Between a shifter's fixed retainer plate and its thumb lever, this part sets the lever's height and steadies it from above: the lever's top face runs 4.9 mm below the plate and needs 0.1 mm of play there. An M5 stud passes through the middle, its nut clamps the part firmly against the plate, and a return spring surrounds it, 19 mm inside at rest and about 17.7 mm when the lever's swing has wound it up. The lever swings about 36° to shift one gear and up to 76° to shift several at once, and in a hard push a pawl loads it with 270 N, 8.3 mm above its mid-plane, which tries to tilt it against this part on one side and a matching face below on the other; grease may wash thin in rain, and 500,000 are made a year.

The tilting moment is 270 x 8.3 = 2,240 N·mm. The wider the face, the smaller the force at its rim, and the spring leaves room for 17 mm, with 1 mm clear all round at rest and about 0.3 mm when wound up. That brings the rim's load down to 2,240/17 = 132 N.

The length is 4.8 mm, which leaves the 0.1 mm of play. It also has to stand the nut's clamping without settling, which rules out plastic.

A plain ring can be pressed to shape round a core rod, so it is sintered steel: no turning and no scrap. It is hardened against wear at the rim, and its pores are filled with oil, which helps when the grease has thinned. The 5.1 mm bore slips over the stud with 0.1 mm of play.

CAD program (FreeCAD, mm):

```python
"""Lever spacer."""

import FreeCAD as App
import Part
from FreeCAD import Vector

THUMB_T = 2
RETAINER_Z = -14.5
THUMB_Z = -21.4
STUD_D = 5
PLAY = 0.1
THRUST_D = 17
SPACER_Z = THUMB_Z + THUMB_T + PLAY

outer = THRUST_D
bore = STUD_D + PLAY
length = RETAINER_Z - SPACER_Z

result = Part.makeCylinder(outer / 2, length).cut(Part.makeCylinder(bore / 2, length))
Part.show(result)
```
